A stack of these sheets, 80 mm long, is the iron core of a three-phase servo motor's stator. Sizes are from the motor's axis.
- Rotor: 40.8 mm across, 6000 rpm, at least 0.5 mm of air round it. Four poles, each with 0.77 T at the bore over 75°.
- Winding: 12 coils of 40 turns of 0.67 mm wire, each coil side alone in a slot with 0.25 mm insulation, wound in from the bore
- Aluminium body: bore 80.00 to 80.03, with a groove at the bottom 4.4 wide that reaches 41 from the axis. Hot, the bore grows 0.08 more than the steel.
- Torque to hold: 9.2 Nm
- The sheets are to be joined into a stack without adding to its outside.
- 240,000 sheets a year

Four poles at 6000 rpm mean 200 Hz, which 0.5 mm M400-50A sheet handles. At 240,000 a year it is stamped in a progressive die.

Twelve coils with one side to a slot make 24 slots. The 42 mm bore leaves 0.6 mm of air. The teeth are parallel, 2.8 mm wide, and carry 0.77 × 5.5 / 2.8 = 1.5 T. The yoke is 7.7 mm deep and carries 0.77 × 21 × 0.654 / 7.7 = 1.4 T. Between them lies a pear-shaped slot of 40 mm², of which the 14 mm² of copper fills 35 %. Its 1.8 mm mouth lets the wire in.

The rim is 80.1 mm across, for a shrink fit. Heat can use that up, so a lug 4 wide and 0.8 high stops the stack from turning.

Four round grooves in the rim take the weld beads below the surface. They lie behind teeth, where the yoke has iron to spare.

The model, in CadQuery:

```python
"""Stator lamination."""

from math import cos, radians, sin, tan
import cadquery as cq

LEAD_IN = 0.5
SHEET_T = 0.5
STATOR_D, STATOR_BORE, SHRINK_FIT = 80, 42, 0.1
LUG_W = 4
LUG_H = 0.8
SLOTS, TOOTH_W, SLOT_R, SLOT_MOUTH, TOOTH_TIP = 24, 2.8, 2.5, 1.8, 1.5
SLOT_ANGLE = 360 / SLOTS
SLOT_TOP = STATOR_BORE / 2 + TOOTH_TIP
SLOT_CENTRE = (SLOT_R + TOOTH_W / 2) / sin(radians(SLOT_ANGLE / 2))
WELD_GROOVES, WELD_GROOVE_R = 4, 1.5


def polar(radius, angle):
    return radius * cos(radians(angle)), radius * sin(radians(angle))


def slot_flank(inset, radius):
    """The point of a slot's flank, moved in by inset, that lies at that distance from the axis."""
    half = radians(SLOT_ANGLE / 2)
    return radius, radius * tan(half) - (TOOTH_W / 2 + inset) / cos(half)


def slot_outline(inset=0, top=SLOT_TOP):
    """A pear-shaped slot on +x between parallel teeth."""
    x, y = slot_flank(inset, top)
    dx, dy = polar(SLOT_R - inset, 90 + SLOT_ANGLE / 2)
    return (
        cq.Workplane("XY")
        .moveTo(SLOT_CENTRE + dx, dy)
        .lineTo(x, y)
        .lineTo(x, -y)
        .lineTo(SLOT_CENTRE + dx, -dy)
        .threePointArc((SLOT_CENTRE + SLOT_R - inset, 0), (SLOT_CENTRE + dx, dy))
        .close()
    )


slot = slot_outline().extrude(SHEET_T).val()
slots = (
    cq.Workplane("XY")
    .polarArray(0, SLOT_ANGLE / 2, 360, SLOTS)
    .eachpoint(lambda loc: slot.moved(loc))
)
mouths = (
    cq.Workplane("XY")
    .polarArray(STATOR_BORE / 2, SLOT_ANGLE / 2, 360, SLOTS)
    .rect(3 * TOOTH_TIP, SLOT_MOUTH)
    .extrude(SHEET_T)
)
weld_grooves = (
    cq.Workplane("XY")
    .polarArray(STATOR_D / 2, 45, 360, WELD_GROOVES)
    .circle(WELD_GROOVE_R)
    .extrude(SHEET_T)
)
lug = (
    cq.Workplane("XY")
    .center(0, -STATOR_D / 2 - LUG_H + LUG_W / 2)
    .rect(LUG_W, LUG_W)
    .extrude(SHEET_T)
    .edges("|Z")
    .fillet(LEAD_IN)
)

lamination = (
    cq.Workplane("XY")
    .circle((STATOR_D + SHRINK_FIT) / 2)
    .circle(STATOR_BORE / 2)
    .extrude(SHEET_T)
    .union(lug)
    .cut(slots)
    .cut(mouths)
    .cut(weld_grooves)
)

result = lamination
```
